Fingers must stay out of the chain that lifts a robot's arm. The guard is in two halves that meet on the upright plane through both sprocket axes; this is the rear one. Measure from the arm's axis and the chain's middle plane.
- Large sprocket on the arm's axis, chain reaching 40.2 mm out; small one 63.2 mm above, reaching 15.1 mm and moving 1.5 mm up or down. The chain is 7.4 mm wide.
- Through the outboard side pass a 12.7 mm shaft below and a 17 mm hub above; through the inboard side a 34 mm spacer below and an 8 mm shaft above.
- A motor clamp ends 8.3 mm outboard.
- A cross member's corner is 23.8 mm ahead and 42.6 mm below. The front half slides back over it, so it stops 42 mm below the axis.
- The front half takes 2.9 mm tapping screws 11.7 mm outboard, 26 mm above and below the axis.

Both sprockets are already on their shafts when the guard goes on, so every opening must be split. This half closes round the shafts from behind. It is a thin shell with odd edges, needed once, so it is printed in nylon powder with 2 mm walls.

Inside, it clears the chain by 3.3 mm round the large sprocket and by 2.4 mm round the small one, of which chain tensioning may use 1.5 mm. At the sides there are 2 mm. Its outer face is 7.7 mm from the chain's plane, 0.6 mm short of the motor clamp. The openings leave 1.5 mm round each part, plus the tensioning travel at the top.

The front half has no bottom, because it must pass the cross member. So this half carries the floor forward, under the other's edge, to 13 mm ahead of the axis, where it ends blunt. Two ears, 3 mm thick with 3.4 mm holes, take the screws from behind.

CAD program (FreeCAD, mm):

```python
"""Guard rear. The origin is on the arm's axis, 54.8 mm inboard of the chain's middle plane; x points ahead, y inboard and z up."""

import math
import FreeCAD as App
import Part
from FreeCAD import Vector

NEAR, FAR = -1, 1
SIDES = (NEAR, FAR)
M3_CLEAR = 3.4
SHAFT_D = 8
CHAIN_CENTRES = 63.2
SPROCKET_HUB_D = 17
TENSION = 1.5  # the motor slides so far up or down to set the chain
PIVOT_D = 12.7
PIVOT_HUB_D = 34
GUARD_R, GUARD_TOP_R, GUARD_WALL, GUARD_PLAY, GUARD_Y, GUARD_SILL = 45.5, 19.5, 2, 1.5, (-62.5, -47), -42  # from the pivot
GUARD_REAR_TIP = 13  # the rims end blunt where the sill runs out of them
GUARD_LUG, GUARD_LUG_Z, GUARD_EAR = 8, 26, 3


def outline(y, *rounds):
    """The outline drawn tight round circles (x, z, radius), given anticlockwise."""
    def rim(k, angle):
        x, z, r = rounds[k]
        return Vector(x + r * math.cos(angle), y, z + r * math.sin(angle))

    normals = []
    for k in range(len(rounds)):
        (x0, z0, r0), (x1, z1, r1) = rounds[k - 1], rounds[k]
        run = math.hypot(x1 - x0, z1 - z0)
        normals.append(math.atan2(z1 - z0, x1 - x0) - math.acos((r0 - r1) / run))
    edges = []
    for k in range(len(rounds)):
        before, after = normals[k], normals[(k + 1) % len(rounds)]
        sweep = (after - before) % (2 * math.pi)
        edges.append(Part.LineSegment(rim(k - 1, before), rim(k, before)).toShape())
        edges.append(Part.Arc(rim(k, before), rim(k, before + sweep / 2), rim(k, before + sweep)).toShape())
    return Part.Face(Part.Wire(edges))


GUARD_LUGS = [(GUARD_Y[0] - GUARD_LUG / 2, way * GUARD_LUG_Z) for way in SIDES]

out, inner = GUARD_Y
shell, hollow = [
    outline(out + wall, (0, 0, GUARD_R - wall), (0, CHAIN_CENTRES, GUARD_TOP_R - wall)).extrude(
        Vector(0, inner - out - 2 * wall, 0))
    for wall in (0, GUARD_WALL)
]
part = shell.cut(hollow)

for y, z, d in ((out, 0, PIVOT_D), (out, CHAIN_CENTRES, SPROCKET_HUB_D + 2 * TENSION),
                (inner - GUARD_WALL, 0, PIVOT_HUB_D), (inner - GUARD_WALL, CHAIN_CENTRES, SHAFT_D + 2 * TENSION)):
    part = part.cut(Part.makeCylinder(d / 2 + GUARD_PLAY, GUARD_WALL, Vector(0, y, z), Vector(0, 1, 0)))

size = 3 * GUARD_R
part = part.cut(Part.makeBox(size, size, size, Vector(0, -size / 2, GUARD_SILL - 0.5)))
part = part.cut(Part.makeBox(GUARD_R, GUARD_R, GUARD_R,
                             Vector(GUARD_REAR_TIP, (out + inner - GUARD_R) / 2, GUARD_SILL - GUARD_R)))

lugs = []
for y, z in GUARD_LUGS:
    lug = Part.makeBox(GUARD_EAR, GUARD_LUG + GUARD_WALL, GUARD_LUG,
                       Vector(-GUARD_EAR, y - GUARD_LUG / 2, z - GUARD_LUG / 2))
    corners = [e for e in lug.Edges if abs(e.CenterOfMass.x + GUARD_EAR / 2) < 1e-6]
    lug = lug.makeFillet(1.5, corners)
    lugs.append(lug.cut(Part.makeCylinder(M3_CLEAR / 2, GUARD_EAR, Vector(-GUARD_EAR, y, z), Vector(1, 0, 0))))

result = part.multiFuse(lugs).removeSplitter()
Part.show(result)
```
